- Joins the two halves of a bench instrument's sheet-steel case at a corner inside it. Each case has six such corners, so 18,000 pieces are needed a year.
- Datum: the corner between the upper shell's inner face and the lower half's side, which meet at 90°. Three corners lie at each end of the case, under its top, its sloping panel and its back. The piece stands 0.15 mm in from the side, which leaves room for the powder on both.
- The piece stays on the shell, which is 1.2 mm low-carbon steel and is powder coated.
- An M3 x 6 screw comes from outside through the 1.2 mm side, 8.8 mm from the shell's inner face. The side goes on last, so nobody can hold a nut behind it.
- Load: the instrument's 16 N weight and a 30 N push by hand, 46 N in all, even if one corner takes everything.
- Dry indoor air, 10 to 40 °C.

With no access behind the side, the thread has to be in the piece itself. An angle does this: one leg lies on the shell, the other stands behind the side and takes the screw.

I stamp it from 2 mm DC01, which spot-welds to the shell's own steel, and it is then powder coated with the shell, its thread plugged to keep the powder out. The welded leg is plain.

The other leg has a drawn collar, 5 mm across and 1.2 mm high, round the M3 hole. That makes 3.2 mm of thread, or 6.4 turns, where the bare sheet would give 4.

The legs are 15.5 mm long and 10 mm wide. Even with the weld at the very end of its leg, bending is 46 x 15.5 / (10 x 2² / 6) = 107 MPa, which this steel carries.

The angle is symmetrical about its middle, so one stamping fits all six corners, left and right.

The part in CadQuery (millimetres):

```python
"""Side lug. One leg stays plain for its spot weld.

X runs inward along the shell, Y along the side; the origin lies on the shell, 0.15 mm in from the side.
"""

import cadquery as cq

BEND_R = 1.2
LUG_LEG, LUG_W, LUG_T, LUG_HOLE, LUG_COLLAR = 15.5, 10, 2, 8.8, 1.2


def angle(leg_u, leg_v, t, width):
    """A sheet that is bent into an L, its outer corner at the origin."""
    return (
        cq.Workplane("XY")
        .polyline([(0, 0), (leg_u, 0), (leg_u, t), (t, t), (t, leg_v), (0, leg_v)])
        .close()
        .extrude(width / 2, both=True)
        .edges(cq.selectors.NearestToPointSelector((0, 0, 0)))
        .fillet(BEND_R + t)
        .edges(cq.selectors.NearestToPointSelector((t, t, 0)))
        .fillet(BEND_R)
    )


def lug():
    """An angle with a tapped M3 collar"""
    plane = cq.Workplane("YZ", origin=(0, LUG_HOLE, 0))
    collar = plane.circle((3 + LUG_T) / 2).extrude(LUG_T + LUG_COLLAR)
    bore = plane.circle(1.5).extrude(LUG_T + LUG_COLLAR)
    return angle(LUG_LEG, LUG_LEG, LUG_T, LUG_W).union(collar).cut(bore)


result = lug()
```
